One pin design has to serve both ends of a robot's balancing cylinder, 400 a year, each with a pull of up to 52 kN on a 40 mm bush. Measured inward along the pin from a plane at the outer side of each place, the first has a 44 mm wide eye between 0.5 and 44.5 mm and then a reamed 40 mm bore from 45 mm inward; the second has reamed bores from 0 to 51 and from 101 to 154 mm, with the eye between them. In both, the tip of an M10 screw comes in from the side at 120 mm and reaches 7 to 10 mm into the pin, to keep it from turning or walking out.

The first place is the hard one, because the eye hangs outside its support. Its middle lies 22.5 mm from the bore: 52,000 × 22.5 / 6,255 = 187 N/mm² of bending in a 40 mm pin. Tempered 42CrMo4 carries that easily. In the second place the pin is held on both sides and sees less.

I turn it from tempered bar and grind it to 39.94 mm, a sliding fit in the reamed bores. It is 150 mm long, so it stops 4 mm short of the second bore's floor. A head 62 mm across and 8 high keeps the eye on in the first place.

The side hole is 10.5 mm wide and 11 deep, so neither screw reaches its floor. At 120 mm it lies well inside the support in both places, away from the highest bending. Blackening protects the rest.

CAD program (CadQuery, mm):

```python
"""Balancer pin."""

import cadquery as cq

SLIP = 0.06  # a pilot's clearance, off the spigot
LEAD = 0.5  # lead-in chamfer

PIN_D = 40
PIN_L = 150
LOCK_AT = 120  # from a pin's head to the cross hole that the tip of its lock screw stands in
PIN_HOLE_D = 10.5
PIN_HOLE_DEPTH = 11


def make_balancer_pin():
    r, collar_r, head_r = (PIN_D - SLIP) / 2, 62 / 2, 48 / 2
    pin = (
        cq.Workplane("XZ")
        .polyline(
            [
                (0, -PIN_L),
                (r - LEAD, -PIN_L),
                (r, -PIN_L + LEAD),
                (r, 0),
                (collar_r - LEAD, 0),
                (collar_r, LEAD),
                (collar_r, 6 - LEAD),
                (collar_r - LEAD, 6),
                (head_r, 6),
                (head_r, 8 - LEAD),
                (head_r - LEAD, 8),
                (0, 8),
            ]
        )
        .close()
        .revolve(360, (0, 0, 0), (0, 1, 0))
    )

    # the cross hole, with its drill point
    hole_r = PIN_HOLE_D / 2
    mouth = PIN_D / 2
    bottom = mouth - PIN_HOLE_DEPTH
    bit = (
        cq.Workplane("XY", origin=(0, 0, -LOCK_AT))
        .polyline([(mouth, 0), (mouth, hole_r), (bottom, hole_r), (bottom - 0.6 * hole_r, 0)])
        .close()
        .revolve(360, (0, 0, 0), (1, 0, 0))
    )
    return pin.cut(bit)


result = make_balancer_pin()
```
